The hand squeezes this lever to close locking C-clamp pliers. Take the jaw joint as datum, with −Y toward the tail and +X toward the other handle, in the locked position.

1. Jaw, 6 mm thick, on a 6.5 mm rivet at (0, 0).
2. Toggle link, 6 mm thick, on a 6.5 mm rivet at (12.4, −25.7). Both joints carry 8.6 kN.
3. A release lever, 6 mm wide, turns on a 3 mm rivet at (15.3, −84). Its nose comes to rest on this part near (9, −58). Its paddle, 11 mm wide, ends at y −146 and needs a stop after 13.5° of travel toward −X.
4. The jaw and the link must swing in from the +X side and the front.
5. The palm presses toward +X with up to 350 N near the tail, bare-handed. The tail stays within 155 mm of the datum.
6. Weld spatter; nothing that burns. 100,000 a year.

Three neighbours have to sit inside this lever, so a channel open toward the other handle does the whole job: its sides are the forks and its web is what the palm feels. I press it from 2 mm C45 sheet, pierce it, tumble it, harden it and plate it. The press leaves the cut edges sharp, and a bare hand closes round them at the tail, so the tumbling goes on until they are rounded to about 0.3 mm.

Inside it is 6.4 mm wide at the joints, 0.2 mm a side over the plates. Each joint bears 8,600 / (2 × 2 × 6.5) = 331 MPa on the sheet, or 8,600 / (2 × 1.4 × 6.5) = 473 MPa if tumbling takes 0.3 mm off both rims of each hole, which is why it is hardened. The web starts 7.5 mm behind the jaw joint, so the jaw can swing between the cheeks.

The tail ends 142 mm from the jaw joint, five times the 28.5 mm between the two main joints. There the channel widens from 10.4 to 15 mm to spread the squeeze, and ends round. The sides grow shallow toward the tail, which leaves the paddle room to travel before it meets them. The bends are rounded and the curve is gentle, so the sheet draws without an undercut.

The part in CadQuery (millimetres):

```python
"""Moving handle."""

from math import cos, radians, sin, tan

import cadquery as cq

BC = 28.5
HOLE_PLAY = 0.1
SIDE_PLAY = 0.2
THROUGH = 300  # longer than any piece
PLATE = 6  # moving jaw and link
FORK = PLATE / 2 + SIDE_PLAY  # half the room between two cheeks
SHEET = 2
CHEEK = FORK + SHEET
CROWN_ANGLE = 15  # half the span of the shallow arc between a channel's two corners
CORNER_R = 4
TOGGLE_ANGLE = 25.7  # from -Y to the line from the jaw joint (B) to the link joint (C)
EYE_R, WEB_START = 7.3, 7.5
HANDLE_CROWN = [(-15.5, 7), (-9.2, -7), (-2.3, -23), (4.7, -44), (7.8, -68), (6.3, -90), (2.3, -110), (1.3, -127), (1.7, -146)]
HANDLE_TAIL_Y = -142
HANDLE_TAIL_HALF, HANDLE_TAIL_CORNER, HANDLE_FLARE = 7.5, 5, (-92, -120)  # the tail widens under the hand
LEVER_PIVOT = (15.3, -84)
TOGGLE_RIVET = (6.5, 8.5, 2, 2 * CHEEK)
LEVER_RIVET = (3, 5.5, 1.3, 2 * CHEEK)


def polar(length, angle):
    return length * cos(radians(angle)), length * sin(radians(angle))


def ease(y, start, end):
    """Rises smoothly from 0 at start to 1 at end."""
    t = min(max((y - start) / (end - start), 0), 1)
    return t * t * (3 - 2 * t)


def placed(where, corners):
    """Corners (x, y, radius), moved there."""
    return [(*(where * cq.Location((x, y, 0))).toTuple()[0][:2], r) for x, y, r in corners]


HANDLE_C = polar(BC, TOGGLE_ANGLE - 90)
HANDLE_SIDE = [*placed(cq.Location((0, 0, 0), (0, 0, 1), TOGGLE_ANGLE),
                       [(-14, -WEB_START, 0), (-EYE_R, -WEB_START, 1), (-EYE_R, EYE_R, 7), (EYE_R, EYE_R, 7)]),
               (20, -28, 22), (19, -75, 40), (20, -86, 9), (10.5, -100, 45), (5.5, -128, 60), (5, -150, 0), (-12, -150, 0)]
HANDLE_HOLES = [((0, 0), TOGGLE_RIVET[0] + HOLE_PLAY), (HANDLE_C, TOGGLE_RIVET[0] + HOLE_PLAY), (LEVER_PIVOT, LEVER_RIVET[0] + HOLE_PLAY)]


def rounded(corners):
    """An outline through corners (x, y, radius), the first of them sharp."""
    points = [cq.Vector(x, y, 0) for x, y, _ in corners]
    outline = cq.Workplane("XY").moveTo(points[0].x, points[0].y)
    for i in range(1, len(corners)):
        p, r = points[i], corners[i][2]
        if r == 0:
            outline = outline.lineTo(p.x, p.y)
            continue
        back = (points[i - 1] - p).normalized()
        ahead = (points[(i + 1) % len(points)] - p).normalized()
        half_angle = back.getAngle(ahead) / 2
        reach = r / tan(half_angle)
        start, end = p + back * reach, p + ahead * reach
        middle = p + (back + ahead).normalized() * (r / sin(half_angle) - r)
        outline = outline.lineTo(start.x, start.y).threePointArc((middle.x, middle.y), (end.x, end.y))
    return outline.close()


def tongue(end_y, half):
    """A tail's round end, as the hand sees it."""
    return (
        cq.Workplane("YZ")
        .center(end_y + THROUGH / 2, 0)
        .rect(THROUGH, 2 * half + 1)
        .extrude(THROUGH, both=True)
        .edges("|X")
        .fillet(half - 1)
    )


def arch(half, corner, depth, inset=0):
    """Half the line round a channel whose crown is at the origin and which opens to -X: wall end, side, bend, shoulder."""
    flat = (half - corner) / sin(radians(CROWN_ANGLE))
    x, y = polar(flat, CROWN_ANGLE)
    x -= flat + corner
    r = corner - inset
    bend, shoulder = ((x + dx, y + dy) for dx, dy in (polar(r, 45), polar(r, CROWN_ANGLE)))
    return (-depth, y + r), (x, y + r), bend, shoulder


def channel(sheet, plane, *sizes):
    """The section of a pressed channel on that plane."""
    outer, inner = arch(*sizes), arch(*sizes, inset=sheet)
    end, side, bend, shoulder = outer
    end_2, side_2, bend_2, shoulder_2 = [(x, -y) for x, y in outer]
    in_end, in_side, in_bend, in_shoulder = inner
    in_end_2, in_side_2, in_bend_2, in_shoulder_2 = [(x, -y) for x, y in inner]
    return (
        cq.Workplane(plane)
        .moveTo(*end_2)
        .lineTo(*side_2)
        .threePointArc(bend_2, shoulder_2)
        .threePointArc((0, 0), shoulder)
        .threePointArc(bend, side)
        .lineTo(*end)
        .lineTo(*in_end)
        .lineTo(*in_side)
        .threePointArc(in_bend, in_shoulder)
        .threePointArc((-sheet, 0), in_shoulder_2)
        .threePointArc(in_bend_2, in_side_2)
        .lineTo(*in_end_2)
        .close()
        .val()
    )


def crown_stations(crown, flare, front, tail, depth):
    """Plane, half width, corner radius and depth of a channel's sections along a curved crown. Half width and corner radius grow over the flare, and no wall leans over the punch."""
    line, count = cq.Edge.makeSpline([cq.Vector(x, y, 0) for x, y in crown]), 26
    for k in range(count + 1):
        at, tangent = line.positionAt(k / count), line.tangentAt(k / count)
        along = cq.Vector(max(tangent.x, 0), tangent.y, 0)
        half, corner = (a + (b - a) * ease(at.y, *flare) for a, b in zip(front, tail))
        yield cq.Plane(origin=at, xDir=cq.Vector(along.y, -along.x, 0), normal=along), half, corner, depth


HANDLE_STATIONS = list(crown_stations(HANDLE_CROWN, HANDLE_FLARE, (CHEEK, CORNER_R), (HANDLE_TAIL_HALF, HANDLE_TAIL_CORNER), 22))

# The cut edges are drawn sharp; tumbling rounds them to about 0.3 before hardening
lever = (
    cq.Workplane(obj=cq.Solid.makeLoft([channel(SHEET, *s) for s in HANDLE_STATIONS]))
    .intersect(rounded(HANDLE_SIDE).extrude(THROUGH, both=True))
    .intersect(tongue(HANDLE_TAIL_Y, HANDLE_TAIL_HALF))
)
for at, d in HANDLE_HOLES:
    lever = lever.cut(cq.Workplane("XY").moveTo(*at).circle(d / 2).extrude(THROUGH, both=True))

result = lever
```
